Wanted: the outer cover of the connector box at the back of a robot's base. Cabinet plugs enter through it. Depths are from the base's rear face, heights from its foot.

- The box's frame is already screwed to the base. Its side ears are 360 mm apart outside, each with two M5 nuts at depth 26, heights 60 and 270.
- The frame's bottom flange, at height 25, reaches to depth 198, and its top flange, at 308, to depth 85. Rubber on their edges fills about 3 mm to the cover.
- It carries one rectangular socket (cut-out 112 x 36, flange 140 x 45, four M4 screws at 130 x 35) and two round M32 sockets.
- Fitters must reach the sockets' backs with the cover in place. A separate lid, 340 x 168, closes that opening with six M5 screws, in two rows 150 apart, at 160 pitch.
- An M8 earth screw.
- Hand forces only; cement dust and splashes. 1,500 a year.

One sheet bent twice covers front and both sides, with no welded corner to leak. It is 2 mm DC01, laser-cut, bent and powder-coated; at this volume no press tool is needed. Round the earth screw's 9 mm hole the inside is masked from the powder, so that the serrated washer under the earth lead's lug bites bare steel.

The front slopes with the frame's flanges, from depth 205 at the bottom to 90 at the top, and so presses evenly on their rubber. The sides are 360 mm apart inside, to fit over the ears, and stop 1 mm short of the base. Two 5.5 mm holes a side meet the frame's nuts.

The sockets sit in a row in the lower half, where the box is deeper and their wiring has room. Above them is a hatch of 300 x 132 mm. A hand reaches down through it to their backs. The lid overlaps it by 20 mm at the ends and 18 along the sides, and its screws go into clinch nuts there, since 2 mm of sheet is too thin for an M5 thread. The outer edges are broken by 0.4 mm. So are the hatch's, on both sides and before the cover is coated: left sharp, they could cut the hand and wrist that slide over them.

The part in build123d (millimetres):

```python
"""Box cover. Its origin is the middle of the sloping front's outer face: x runs across, y down the slope and z out of the box.
TOWER_X and BOX_Z are in the base's own axes, with its rear face at x = -365 and its foot at z = 0."""

import math
from typing import NamedTuple
from build123d import *

X, Y, Z = Vector(1, 0, 0), Vector(0, 1, 0), Vector(0, 0, 1)
ORIGIN = (0, 0, 0)
CUT = Mode.SUBTRACT
PITCH = {3: 0.5, 4: 0.7, 5: 0.8, 6: 1, 8: 1.25, 10: 1.5, 12: 1.75, 16: 2, 20: 2.5, 24: 3}
EDGE_BREAK = 0.4  # round the plates that a hand meets


def at(origin, way=Z, key=None):
    """A place whose z points that way; key is where its x (a keyway, a tooth, a plug) points."""
    return Plane(origin, x_dir=key or (Y if abs(way.X) > 0.9 else X - way * way.X), z_dir=way).location


def polar(radius, degrees, centre=(0, 0)):
    return centre[0] + radius * math.cos(math.radians(degrees)), centre[1] + radius * math.sin(math.radians(degrees))


def about_y(centre, y, radius, degrees, facing):
    """A place beside an axis along y, looking outward (facing 0) or along the circle (90 or -90)."""
    (x, z), (dx, dz) = polar(radius, degrees, centre), polar(1, degrees + facing)
    return at((x, y, z), Vector(dx, 0, dz), Y)


class Holes(NamedTuple):
    places: list  # their mouths, z out of the metal
    d: float
    depth: float
    tapped: bool = False
    through: bool = False
    seat: tuple = ()  # a spot face or counterbore over the mouth: diameter and height
    fine: float = 0  # pitch, if not coarse

    @property
    def pitch(self):
        return self.fine or PITCH[self.d]

    def raised(self, height):
        return [place * Pos(0, 0, height) for place in self.places]


TOWER_X = -365
TOWER_HALF = 180
BOX_DEPTH, BOX_Z, FRAME_T, COVER_T = (205, 90), (25, 308), 3, 2
BOX_SLOPE = math.degrees(math.atan2(BOX_DEPTH[0] - BOX_DEPTH[1], BOX_Z[1] - BOX_Z[0]))
BOX_PANEL = about_y((TOWER_X - sum(BOX_DEPTH) / 2, sum(BOX_Z) / 2), 0, 0, 180 - BOX_SLOPE, 0)
BOX_SIDE_HOLES = Holes([at((TOWER_X - 26, s * TOWER_HALF, z), Y * s) for s in (1, -1) for z in (60, 270)], 6.4, FRAME_T, through=True)  # for clinch nuts
MOTOR_SOCKET, DATA_SOCKET, TOOL_SOCKET = (Pos(x, 55) for x in (0, -120, 98))  # on the panel
COVER_EARTH = BOX_PANEL.inverse() * at((-540, -TOWER_HALF - COVER_T, 50), -Y)
HATCH_AT = Pos(0, -60)
HATCH = (300, 132, 10)
LID_SCREWS = [Pos(x, y) for x in (-160, 0, 160) for y in (-75, 75)]
SOCKET_SCREWS = [Pos(x, y) for x in (-65, 65) for y in (-17.5, 17.5)]


def outline(corners):
    """A sketch through corners (x, y) or (x, y, radius)."""
    points, turns = [Vector(*corner[:2]) for corner in corners], []
    for k, (here, corner) in enumerate(zip(points, corners)):
        back, ahead = (points[k - 1] - here).normalized(), (points[(k + 1) % len(points)] - here).normalized()
        radius, half = sum(corner[2:]), math.radians(back.get_angle(ahead)) / 2
        reach, rise = radius / math.tan(half), radius / math.sin(half) - radius
        turns.append([here + back * reach, here + (back + ahead).normalized() * rise, here + ahead * reach] if radius else [here])
    edges = []
    for turn, following in zip(turns, turns[1:] + turns[:1]):
        edges += [Edge.make_three_point_arc(*turn)] if len(turn) > 1 else []
        edges.append(Edge.make_line(turn[-1], following[0]))
    sketch = Face(Wire(edges))
    return sketch if sketch.normal_at().Z > 0 else -sketch


def side(y):
    return Plane.XZ.offset(-y)


def slab(sketch, way, start, end, mode=Mode.ADD, rounds=(0, 0), draft=0):
    """Extrudes a sketch in (y, z), (x, z) or (x, y) along X, Y or Z, with a radius round either end."""
    plane = Plane.YZ.offset(start) if way == X else side(start) if way == Y else Plane.XY.offset(start)
    with BuildPart() as block:
        extrude(plane * sketch, end - start, dir=way, taper=draft)
        for k, radius in zip((0, -1), rounds):
            if radius:
                fillet(block.faces().sort_by(Axis(ORIGIN, way))[k].edges(), radius)
    add(block.part, mode=mode)


def rod(d, start, end, place=Pos(), mode=Mode.ADD):
    places = place if isinstance(place, list) else [place]
    add([p * Solid.make_cylinder(d / 2, abs(end - start), Plane.XY.offset(min(start, end))) for p in places], mode=mode)


def break_rim(sheet, thickness):
    """Chamfers the cut edges of a bent piece, on both sides."""
    rim = [edge for face in sheet.faces() if 2 * face.area < thickness * face.outer_wire().length for edge in face.edges()]
    chamfer([edge for edge in rim if rim.count(edge) == 1], EDGE_BREAK)


def channel(u0, u1, back, tips, t):
    """The section of a sheet with two flanges, bent at a radius of its thickness."""
    return outline([(u0, tips[0]), (u0, back, 2 * t), (u1, back, 2 * t), (u1, tips[1]), (u1 - t, tips[1]), (u1 - t, back + t, t), (u0 + t, back + t, t), (u0 + t, tips[0])])


def on_panel(x, z):
    """A point of the box's side, as (down the panel, out of it)."""
    point = (BOX_PANEL.inverse() * Pos(x, 0, z)).position
    return point.Y, point.Z


COVER_HALF, PANEL_HALF = TOWER_HALF + COVER_T, math.hypot(BOX_DEPTH[0] - BOX_DEPTH[1], BOX_Z[1] - BOX_Z[0]) / 2
COVER_WING = [(-PANEL_HALF, -8), *sorted(on_panel(TOWER_X - 1, z) for z in BOX_Z), (PANEL_HALF, -8)]
COVER_HOLES = [BOX_PANEL.inverse() * p for p in BOX_SIDE_HOLES.places]
WING_HOLES = [(5.5, COVER_HOLES), (9, [COVER_EARTH])]

with BuildPart() as cover:
    extrude(Rot(0, 180, 0) * (Plane.XZ * channel(-COVER_HALF, COVER_HALF, 0, (300, 300), COVER_T)), 300, both=True)
    slab(outline([(-PANEL_HALF, 1), *COVER_WING, (PANEL_HALF, 1)]), X, -200, 200, Mode.INTERSECT)
    with BuildSketch():  # the hatch comes before the other holes, so that its edges are broken too: a hand and wrist slide over them
        with Locations(HATCH_AT):
            RectangleRounded(*HATCH)
    extrude(amount=-COVER_T, mode=CUT)
    break_rim(cover, COVER_T)
    with BuildSketch():
        with Locations(MOTOR_SOCKET):
            RectangleRounded(112, 36, 3)
            with Locations(SOCKET_SCREWS):
                Circle(2.25)
        with Locations(DATA_SOCKET, TOOL_SOCKET):
            Circle(16.2)
        with Locations(HATCH_AT):
            with Locations(LID_SCREWS):
                Circle(BOX_SIDE_HOLES.d / 2)
    extrude(amount=-COVER_T, mode=CUT)
    for d, places in WING_HOLES:
        rod(d, -3, 3, places, CUT)

result = cover.part
```
